Two batteries feed five motors in a survey drone. Each pole needs one common conductor where all the leads meet.

- M5 ring lugs, 11 mm wide, lie on top at these distances from the middle, on both sides: batteries 62 mm, wings 42 mm, pusher and electronics 10 mm.
- Two M3 screws at ±26 mm hold the conductor on a plastic support 144 mm long. The support has 10 mm recesses, 8 mm deep, under the lugs.
- An insulating wall stands 14.75 mm from the conductor's centreline.
- Every lug must come off from above; nothing below can be held with a spanner.
- Each battery delivers 204 A at peak for seconds and 60 A for two minutes. Each wing draws 153 A of that peak.
- Contacts must stay sound in damp air.
- 300 a year.

Copper flat of 15 × 3 mm is a stock size, so the bar is only sawn to 140 mm, drilled in a jig and tinned. The tin keeps the lug faces from oxidising.

The highest current flows between a battery lug and the wing lug beside it. Beside their 6.4 mm holes the section is (15 − 6.4) × 3 = 25.8 mm². At 204 A that is 7.9 A/mm², for seconds only. Past the wing lug only 51 A remains, so the mounting holes do no harm there.

The six lug holes are 6.4 mm, to take M5 clinch nuts pressed in from below. They cannot turn or drop, so each lug is served from above. The mounting screws sit midway between two lugs, and their heads clear both.

CAD program (CadQuery, mm):

```python
"""Bus bar. Tinned copper, 45 mm2, with a clinch nut under each lug."""

import cadquery as cq

CLEAR = {2.2: 2.4, 3: 3.4, 4: 4.5, 5: 5.5}  # clearance holes
BUS_BAR = (140, 15, 3)
BUS_SCREWS = 52
BUS_XS = {"battery": 62, "wing": 42, "centre": 10}  # each side of the middle; the centre pair serves the cruise controller and the board
CLINCH_HOLE = 6.4


def about(middle, size):
    return middle - size / 2, middle + size / 2


BUS_HOLES = sorted(side * x for x in BUS_XS.values() for side in (1, -1))

bar = (
    cq.Workplane("XY")
    .box(*BUS_BAR)
    .faces(">Z")
    .workplane(origin=(0, 0, 0))
    .pushPoints([(x, 0) for x in BUS_HOLES])
    .hole(CLINCH_HOLE)
    .faces(">Z")
    .workplane(origin=(0, 0, 0))
    .pushPoints([(x, 0) for x in about(0, BUS_SCREWS)])
    .hole(CLEAR[3])
)

result = bar
```
